Cables enter a robot's hollow upper arm through a cast cover. Cover and arm meet end to end with a gap, which needs a seal against dust and splashes. The two do not move against each other.

Positions are u, to either side of the arm's centre line, and v, outward from a step in the arm:
- cover's end face: u ±78, v 0 to 88 mm; its opening: u ±66, v 9 to 74, corners 14;
- arm's end face: u ±86, v 0 to 91 mm; its opening: u ±74, v 6 to 76, corners 14.

Both faces are as cast, so the gap is 4 mm, give or take 1. The cover is slid in sideways, 3 mm short of its place, and then pushed up to close the gap. The seal must stay put meanwhile. Cables pass through the opening and may touch its edges. One per robot, 1,200 a year.

Two unmachined faces with a gap of 3 to 5 mm rule out thin rubber sheet. I use closed-cell foam 6 mm thick. It is squeezed by a third at the nominal gap, and by 17 to 50% at the extremes. While the cover slides in, 3 mm low, the free foam still clears the arm by 1 mm at the nominal gap. An adhesive back holds it on the cover.

The frame is 152 x 88 mm with 12 mm corners, which keeps it within the cover's end face. Its window is 128 x 61 mm, 2 mm inside the cover's opening all round, so the cables touch foam and not a cast edge. A steel-rule die cuts both outlines in one stroke.

The weak place is at the two sides. The arm's opening is wider than the cover's, and the foam laps the arm's face there by only 2 mm. A splash test has to show whether that is enough.

The model, in CadQuery:

```python
"""Shroud gasket: the foam seal between the cover (the shroud) and the arm.

x is the brief's u, and its v is -152 - y. The foam is drawn free, from the cover's end face at z = 108 up toward the arm.
"""

import cadquery as cq

STOCK = 3  # on the machined faces of castings


def oblong(u0, u1, v0, v1, r, z, thickness):
    return (
        cq.Workplane("XY", origin=((u0 + u1) / 2, (v0 + v1) / 2, z))
        .rect(u1 - u0, v1 - v0)
        .extrude(thickness)
        .edges("|Z")
        .fillet(r)
    )


BEAM_FOOT = 112
PAD_Y = -243
MOUTH_OUT, MOUTH_IN = -228, -158  # of the hollow beam
SHROUD_IN = -151
SHROUD_PARTING = PAD_Y + STOCK
FOAM, FOAM_SHEET = 4, 6  # the gasket between the shroud's end and the arm's mouth, squeezed and free
SHROUD_END = BEAM_FOOT - FOAM
OVERLAP = 2  # it stands in over the edges of both castings

window = oblong(
    -66 + OVERLAP,
    66 - OVERLAP,
    MOUTH_OUT + 2 + OVERLAP,
    MOUTH_IN - 3 - OVERLAP,
    14 - OVERLAP,
    SHROUD_END,
    FOAM_SHEET,
)

result = oblong(-76, 76, SHROUD_PARTING, SHROUD_IN - 1, 12, SHROUD_END, FOAM_SHEET).cut(window)
```
